Supply wires come out of the end of a drone's arm and turn back to controllers above and below it. This cover guards them from knocks and fingers.

- Datum: tube axis in the end face of the motor mount, y sideways, z up.
- The mount's face is 80 mm wide and 20 mm high across the middle, with M3 threads at (34.5, 5.25) and (-34.5, -5.25).
- The wires stand 8.8 mm out from the face. At the face they stay within 15 mm sideways and 31 mm up or down.
- Motors begin 40 mm above and below the axis.
- No load but handling and propeller wash; sun, rain, -20 to 45 °C.
- It comes off for wiring checks. 360 a year.

At 360 a year a mould would not pay back soon, and the shape is a thin hood with no load. Printed PA12 suits it: tough in the cold and with no tooling.

A 2 mm flange, 80 × 20 mm, lies on the mount's face and takes the two M3 screws. From it rises a rounded hood, 60 × 74 mm at the face and 46 × 58 mm at its end, 13 mm out. The taper follows the wires, which are widest apart at the face.

The end wall is 2 mm thick, and the sides grow from 1.9 mm at the face to 2.8 mm near the end. That leaves 11 mm of depth inside, so the wires clear the end by 2.2 mm. At the face the room is 55.6 × 69.6 mm, nearly 4 mm more than the wires need above and below. The hood's top, at 37 mm, stays 3 mm clear of the motors.

The model, in FreeCAD:

```python
"""End cap."""

import math

import FreeCAD as App
import Part
from FreeCAD import Vector

MOUNT_SIDE = 40
MOUNT_STEPS = [(10, 29), (20, 23)]          # each step: its foot, its half width
CAP_L, CAP_WALL, CAP_SCREW = 13, 2, (34.5, 5.25)
CLEAR = {3: 3.4, 4: 4.5, 5: 5.5, 6: 6.6}
BELOW = 1                                   # extra length under the foot, trimmed off flat at x = 0


def rounded_rectangle(x, wide, high, r):
    """Wire of a rectangle with round corners, centred on the X axis: wide along Y, high along Z."""
    y, z = wide / 2, high / 2
    k = r * (1 - math.sqrt(0.5))

    def line(a, b):
        return Part.LineSegment(Vector(x, *a), Vector(x, *b)).toShape()

    def arc(a, b, c):
        return Part.Arc(Vector(x, *a), Vector(x, *b), Vector(x, *c)).toShape()

    return Part.Wire([
        line((y, r - z), (y, z - r)),
        arc((y, z - r), (y - k, z - k), (y - r, z)),
        line((y - r, z), (r - y, z)),
        arc((r - y, z), (k - y, z - k), (-y, z - r)),
        line((-y, z - r), (-y, r - z)),
        arc((-y, r - z), (k - y, k - z), (r - y, -z)),
        line((r - y, -z), (y - r, -z)),
        arc((y - r, -z), (y - k, k - z), (y, r - z)),
    ])


def hood(wall):
    """Tapered body of the cap, set in by the wall. Its slopes run on below x = 0."""
    length = CAP_L - wall
    foot, top = [(wide - 2.2 * wall, high - 2.2 * wall, corner - wall)
                 for wide, high, corner in ((60, 74, 20), (46, 58, 17))]
    low = [f + (f - t) * BELOW / length for f, t in zip(foot, top)]
    return Part.makeLoft([rounded_rectangle(-BELOW, *low), rounded_rectangle(length, *top)], True, False)


FLANGE_TOP = MOUNT_STEPS[0][0]

flange = Part.Face(rounded_rectangle(-BELOW, 2 * MOUNT_SIDE, 2 * FLANGE_TOP, 4))
flange = flange.extrude(Vector(CAP_WALL + BELOW, 0, 0))
cap = flange.fuse(hood(0)).cut(hood(CAP_WALL))
cap = cap.cut(Part.makeBox(2 * BELOW, 100, 100, Vector(-2 * BELOW, -50, -50)))

# rim of the end face
cap = cap.makeFillet(3, [e for e in cap.Edges if e.CenterOfMass.x > CAP_L - 0.01])

# screw holes
holes = [Part.makeCylinder(CLEAR[3] / 2, CAP_WALL + 1,
                           Vector(-0.5, s * CAP_SCREW[0], s * CAP_SCREW[1]), Vector(1, 0, 0))
         for s in (-1, 1)]
cap = cap.cut(holes)

result = cap
Part.show(result)
```
